The visible foot of a toy robot is a cover that drops over a plastic chassis and hides it. There are two per toy, 4,000 a year.

Sideways sizes are from the robot's middle plane, heights from the chassis rim that it sits on. The rim is 15 x 30 mm, centred 9.4 mm out. On it stand two cheeks, 12 mm wide overall, 24.6 long and 5.4 high, with a 0.4 mm fillet at their root. Rollers reach 13 mm ahead of and behind the centre. A loose steel flap lies in open notches in the cheeks' tops and must not escape. The cover is glued to the rim only, since glue on the cheeks could reach the flap.

Two links rise through the cover, between 3.8 and 8.0 mm out and up to 7.2 mm ahead and behind; they swing 0.9 mm more. The robot's body is 8.3 mm up, and the foot rises 0.24 mm as it walks. The two feet need 0.9 mm between them.

The body above limits the height: 7.5 mm leaves a 0.8 mm gap, and 0.56 when the foot rises. The block is 17.3 mm wide, starting 0.45 mm from the middle plane, and 33 long, so it overhangs the rim all round. Nothing heavy bears on it, so planed pine will do, bevelled on top and milled out from below.

The recess is 12.2 x 27 x 5.5 mm. It fits the cheeks with 0.1 mm at each side and clears the rollers by 0.5. Its roof comes 0.1 mm above the cheeks and so shuts the steel flap in its notches. A 0.4 mm chamfer round the mouth clears the fillet at their root; without it the block would not seat on the rim.

The links pass through a window of 5.4 x 18 mm in the 2 mm roof, with at least 0.5 mm to spare at the sides. It also lies open over the inner cheek's notch, but the roof from 8.7 mm outward still holds the flap. The flap is 0.91 mm thick and 11.6 long, under a roof 1.3 mm above the notch's floor, and its outer end is 6.5 mm beyond the window's edge. So its inner end can lift 0.39 x 11.6 / 6.5 = 0.7 mm, in a notch 1.2 mm deep. Front and back are alike, so one block turned end for end makes the other foot.

The model, in build123d:

```python
"""Foot. Its outer side is +X; turned end for end it is the other foot.

x = 0 is the block's middle, 9.1 mm out from the robot's middle plane; z = 0 is the top of the rim.
"""

from build123d import *

EASE = 0.3  # sanded edges
GLUE, MOUTH, LEAD_IN = 0.1, 0.4, 0.2  # gap at each side of the cheeks, and chamfers of the recess's mouth and of the block's upright corners
FOOT_W, FOOT_L, FOOT_H = 17.3, 33, 7.5
FOOT_GAP = 0.9  # a little wider than the play of both feet together
FOOT_BEVEL, FOOT_INNER_BEVEL = 1.5, 0.6
FOOT_X = (FOOT_W + FOOT_GAP) / 2
SOLE_X = 9.4
SOLE_W = 12
RECESS_W, RECESS_L, RECESS_H, RECESS_R = SOLE_W + 2 * GLUE, 27, 5.5, 1.7
WINDOW_W, WINDOW_L, WINDOW_X = 5.4, 18, 6  # passes the two links


def mouth(block):
    """The edges of the pocket in a block's underside."""
    return block.faces().sort_by(Axis.Z)[0].inner_wires()[0].edges()


with BuildPart() as foot:
    with BuildSketch(Plane.XZ) as section:
        Rectangle(FOOT_W, FOOT_H, align=(Align.CENTER, Align.MIN))
        chamfer(section.vertices().group_by(Axis.X)[-1].sort_by(Axis.Y)[-1], FOOT_BEVEL)
        chamfer(section.vertices().group_by(Axis.X)[0].sort_by(Axis.Y)[-1], FOOT_INNER_BEVEL)
        fillet(section.vertices().group_by(Axis.Y)[0], EASE)
    extrude(amount=FOOT_L / 2, both=True)
    with BuildSketch(Plane.YZ) as side:
        Rectangle(FOOT_L, FOOT_H, align=(Align.CENTER, Align.MIN))
        chamfer(side.vertices().group_by(Axis.Y)[-1], FOOT_BEVEL)
    extrude(amount=FOOT_W, both=True, mode=Mode.INTERSECT)
    chamfer(foot.edges().filter_by(Axis.Z), LEAD_IN)
    with BuildSketch():
        with Locations((SOLE_X - FOOT_X, 0)):
            RectangleRounded(RECESS_W, RECESS_L, RECESS_R)
    extrude(amount=RECESS_H, mode=Mode.SUBTRACT)
    chamfer(mouth(foot), MOUTH)
    with BuildSketch():
        with Locations((WINDOW_X - FOOT_X, 0)):
            RectangleRounded(WINDOW_W, WINDOW_L, RECESS_R)
    extrude(amount=FOOT_H, mode=Mode.SUBTRACT)

result = foot.part
```
